Each corner of an outdoor robot has a swivel castor whose wheel sweeps a circle of 156 mm radius, and something must keep feet and stones out of that sweep from the two outer sides. Taking the swivel axis and the ground as datum, the floor's flat underside is 310 mm up and the robot's outline lies at least 228 mm out; at two corners a laser scanner hangs on the outward diagonal with its axis 249 mm and its back 199 mm from the swivel axis, its foot 154 mm up, and a view of 270 degrees outward at about 180 mm that must stay free. The castor tilts a few degrees on rough ground, the lower edge should be at least 80 mm up on level ground, one design should serve all four corners, and twenty are needed a year.

The guard is a low L-shaped tray round the outer half of the sweep, hung from the floor by three struts. Tray, rims and struts are one blank of 4 mm 5052, laser cut and folded, so there is nothing to weld and no tool to pay for.

The tray's inner edge keeps 166 mm from the swivel axis, 10 mm outside the wheel's sweep, as the castor also tilts. Its outer rims stand 225 mm out, inside the robot's outline. The tray lies 100 mm above the ground and its rims end at 150 mm, under the scanner's foot and its view. So the guard does not keep out all that it should: a shoe's toe, some 70 mm high, and smaller stones pass beneath it to the wheel, and would do so at 80 mm too. Before the robot runs among people, its scanners must be set to halt it while a shin is still 200 mm from its outline, as a toe reaches about that far ahead. That does nothing about stones, so its routes must also be kept clear of loose ones that the castor can't roll over. No height that the brief allows closes the gap, so the lead engineer is asked to choose: run the robot on these two conditions, or allow a rubber skirt under the rims, nearer the ground than the brief's 80 mm. A skirt would push light stones aside but give way to a foot, so the scanners must be set like this in either case.

The struts decide whether the scanner sees freely. The corner strut stands 175 mm out, behind the scanner's back. The two end struts reach only 146 mm outward and so stay behind the edges of the 270 degree field. Each strut ends in a flange with two M8 holes. The rims also have rows of 6 mm holes.

The part in CadQuery (millimetres):

```python
"""Guard. A tray round the castor's sweep, with three struts up to the floor. Its origin is on the swivel axis at the tray's underside, 100 above the ground."""

import math
import cadquery as cq

CLEAR = {3: 3.4, 4: 4.5, 5: 5.5, 6: 6.6, 8: 9, 10: 11, 12: 13}  # ISO 273 clearance holes
HEAVY, HEAVY_R = 4, 5  # sheet thickness and inside bend radius
RELIEF = 1.5  # a bend stops this short of a corner
SEAM = 0.3  # each flange stops this short of its neighbour
POST_CORNER = 40
FLOOR_Z = 310
GUARD_Z, GUARD_H = 100, 50
GUARD_OUT, GUARD_END, GUARD_WELL = 225, 148, 166  # from the swivel axis
STRUT_FROM, STRUT_TO = 82, 146
STRUT_FLANGE, STRUT_BOLT, STRUT_PITCH = 38, 23, 36  # two M8 in each strut
CORNER_STRUT, CORNER_STRUT_W = 175, 80
GUARD_HOLE, GUARD_HOLE_Z, GUARD_HOLE_PITCH = 6, 27, 52
STRUT_H = FLOOR_Z - GUARD_Z


def bent(points, thick, radius):
    """The section of a folded sheet: the points run along one face, and the metal lies to their left."""
    line = [cq.Vector(*p) for p in points]
    ways = [(b - a).normalized() for a, b in zip(line, line[1:])]
    lefts = [cq.Vector(-way.y, way.x) for way in ways]
    back = [p + (m + n) * (thick / (1 + m.dot(n))) for p, m, n in zip(line, lefts[:1] + lefts, lefts + lefts[-1:])]
    section = cq.Sketch().polygon([(p.x, p.y) for p in line + back[::-1] + line[:1]])
    for k in range(1, len(line) - 1):
        outer, inner = (line[k], back[k]) if ways[k - 1].cross(ways[k]).z > 0 else (back[k], line[k])
        section = section.reset().vertices(cq.selectors.NearestToPointSelector(outer.toTuple())).fillet(radius + thick)
        section = section.reset().vertices(cq.selectors.NearestToPointSelector(inner.toTuple())).fillet(radius)
    return section.reset()


def edge_plane(a, b):
    """Upright across the middle of the edge from a to b: x points to the edge's right, z back toward a."""
    run = (cq.Vector(*b) - cq.Vector(*a)).normalized()
    middle = ((a[0] + b[0]) / 2, (a[1] + b[1]) / 2, 0)
    return cq.Plane(origin=middle, xDir=(run.y, -run.x, 0), normal=(-run.x, -run.y, 0))


def flange(a, b, high, thick, radius, turns=(90, 90)):
    """A flange folded up from a plate's edge a-b. It runs on toward the flanges that turn away at its ends."""
    reach, half = radius + thick, math.dist(a, b) / 2
    path = [(-2, 0), (reach, 0), (reach, high)]
    start, end = (half + radius * math.tan(math.radians(turn / 2)) - SEAM if turn else half - RELIEF for turn in turns)
    lip = cq.Workplane(edge_plane(a, b)).placeSketch(bent(path, thick, radius)).extrude(half - RELIEF, both=True)
    wall = (
        cq.Workplane(edge_plane(a, b))
        .transformed(offset=(radius, reach, -end))
        .box(thick, high - reach, start + end, centered=False)
    )
    return lip.union(wall)


STRUTS = [
    cq.Location((STRUT_BOLT - GUARD_END, (STRUT_FROM + STRUT_TO) / 2, 0)),
    cq.Location(((STRUT_FROM + STRUT_TO) / 2, STRUT_BOLT - GUARD_END, 0), (0, 0, 1), 90),
    cq.Location((0, 0, 0), (0, 0, 1), 45) * cq.Location((CORNER_STRUT + HEAVY - STRUT_BOLT, 0, 0)),
]


def plan(places, points):
    """Where these points of each place lie on the floor."""
    return [(at * cq.Location((x, y, 0))).toTuple()[0][:2] for at in places for x, y in points]


STRUT_BOLTS = plan(STRUTS, [(0, -STRUT_PITCH / 2), (0, STRUT_PITCH / 2)])

reach = HEAVY + HEAVY_R
out, end = GUARD_OUT - reach, GUARD_END - reach
nose = 2 * GUARD_OUT - POST_CORNER - reach * math.sqrt(2) - out
slant, heel, root = GUARD_WELL * math.tan(math.radians(22.5)), 100, (CORNER_STRUT + reach) * math.sqrt(2) - GUARD_WELL
half = [(nose, out), (-end, out), (-end, heel), (heel - slant - GUARD_WELL, heel), (-slant, GUARD_WELL), (root, GUARD_WELL)]
tray = half + [(y, x) for x, y in half[::-1]]

guard = cq.Workplane("XY").polyline(tray).close().extrude(HEAVY)
for k, turns in ((0, (45, 90)), (1, (90, 0)), (9, (0, 90)), (10, (90, 45)), (11, (45, 45))):
    guard = guard.union(flange(tray[k], tray[(k + 1) % len(tray)], GUARD_H, HEAVY, HEAVY_R, turns=turns))

strut = bent([(0, reach), (0, STRUT_H), (-STRUT_FLANGE, STRUT_H)], HEAVY, HEAVY_R)
for a, b in (((-GUARD_END, STRUT_TO), (-GUARD_END, STRUT_FROM)), ((STRUT_FROM, -GUARD_END), (STRUT_TO, -GUARD_END))):
    guard = guard.union(cq.Workplane(edge_plane(a, b)).placeSketch(strut).extrude((STRUT_TO - STRUT_FROM) / 2, both=True))
strut = bent([(-2, 0), (reach, 0), (reach, STRUT_H - HEAVY), (HEAVY_R + STRUT_FLANGE, STRUT_H - HEAVY)], HEAVY, HEAVY_R)
guard = guard.union(cq.Workplane(edge_plane(tray[5], tray[6])).placeSketch(strut).extrude(CORNER_STRUT_W / 2, both=True))

guard = guard.cut(
    cq.Workplane("XY", origin=(0, 0, STRUT_H)).pushPoints(STRUT_BOLTS).circle(CLEAR[8] / 2).extrude(-HEAVY)
)
for k, count in ((0, 6), (1, 2), (9, 2), (10, 6)):
    guard = guard.cut(
        cq.Workplane(edge_plane(tray[k], tray[k + 1]))
        .transformed(offset=(reach, GUARD_HOLE_Z, 0), rotate=(0, 90, 0))
        .rarray(GUARD_HOLE_PITCH, 1, count, 1)
        .circle(GUARD_HOLE / 2)
        .extrude(-HEAVY)
    )

result = guard
```
